The supply cable of a robot arm plugs in at the side of its round foot. The foot is too curved to seat the socket, so a separate piece carries it. Measure from the table's top and the foot's upright axis.
- Foot: a pocket 36.2 wide, floor at height 14, back wall 56 from the axis, inner corners R5.5. Above height 22 the foot is only a round of R57, so there the pocket has no sides and its back wall is a flat 21.3 wide. Two M4 screws come up through the floor, 70 from the axis and 13 to each side, and enter by up to 7. A Ø16 wire hole opens in the back wall at height 31.
- Socket: M20 × 1.5, 8 mm of thread, hexagon 24 across flats, pointing straight outward at height 31.
- Room: up to height 50, and no further out than the foot's edge at 86.
- Dust must not get in; the cable gets tugged.
- 2,000 a year.

A block with one large thread and two small ones is quick to mill from 6061-T6 bar. Tumbling takes off the burrs, and anodising guards it against wear from plugging.

It is 36 wide, 0.1 a side less than the pocket, and 28 deep, so its front ends 2 mm inside the foot's edge. Its rear corners have R6 to clear the pocket's R5.5. It rises to height 48, which centres the socket with 7 mm of metal above and below the thread. The hexagon, 27.7 over its corners, seats fully on the front face.

The M20 thread runs right through, in line with the foot's wire hole, so the wires pass straight in. The two M4 threads enter from below, 8.5 deep, on either side of the big bore. They pull the block down on the pocket's floor. Sealant between the faces keeps dust out, except beside the big thread: the back wall's flat is 21.3 wide and the thread 20, so the faces meet there on only 0.6 mm a side, too little to rely on. A bead of silicone therefore also runs up both rear corners, from height 22 to the block's top, and fills the gap where the foot's round falls away. That gap is 8 mm wide at the block's sides, so a nozzle reaches in once the two screws are tight. Whoever takes the block off must cut the bead and lay a new one.

The model, in FreeCAD:

```python
"""Connector block."""

import math
import FreeCAD as App
import Part
from FreeCAD import Vector

PITCH = {4: 0.7}
DRILL_POINT = 140
BLOCK_X, BLOCK_Z, BLOCK_WIDTH, BLOCK_EDGE = (56, 84), (14, 48), 36, 2
PLUG_HEIGHT = 31
PLUG_THREAD = 20
BLOCK_SCREWS = [(70, -13), (70, 13)]


def upright_edges(shape, x):
    """The vertical edges of the block at x."""
    middle = sum(BLOCK_Z) / 2
    return [e for e in shape.Edges if abs(e.CenterOfMass.x - x) < 1e-4 and abs(e.CenterOfMass.z - middle) < 1e-4 and e.BoundBox.ZLength > 1]


def tapped_from_below(x, y, z, d, depth):
    """A blind tapped hole: the thread, the drill beyond it and the drill's point."""
    core = (d - PITCH[d]) / 2
    full_depth = depth + 2 * PITCH[d]
    point = core / math.tan(math.radians(DRILL_POINT / 2))
    return [
        Part.makeCylinder(d / 2, depth, Vector(x, y, z)),
        Part.makeCylinder(core, full_depth, Vector(x, y, z)),
        Part.makeCone(core, 0, point, Vector(x, y, z + full_depth)),
    ]


# Once the block is screwed down, a bead of silicone up both rear corners seals it beside the big thread
piece = Part.makeBox(BLOCK_X[1] - BLOCK_X[0], BLOCK_WIDTH, BLOCK_Z[1] - BLOCK_Z[0], Vector(BLOCK_X[0], -BLOCK_WIDTH / 2, BLOCK_Z[0]))
piece = piece.makeFillet(6, upright_edges(piece, BLOCK_X[0]))
piece = piece.makeChamfer(BLOCK_EDGE, upright_edges(piece, BLOCK_X[1]))

for x, y in BLOCK_SCREWS:
    for tool in tapped_from_below(x, y, BLOCK_Z[0], 4, 8.5):
        piece = piece.cut(tool)

# The plug's thread goes right through
piece = piece.cut(Part.makeCylinder(PLUG_THREAD / 2, BLOCK_X[1] - BLOCK_X[0] + 2, Vector(BLOCK_X[0] - 1, 0, PLUG_HEIGHT), Vector(1, 0, 0)))

result = piece.removeSplitter()
Part.show(result)
```
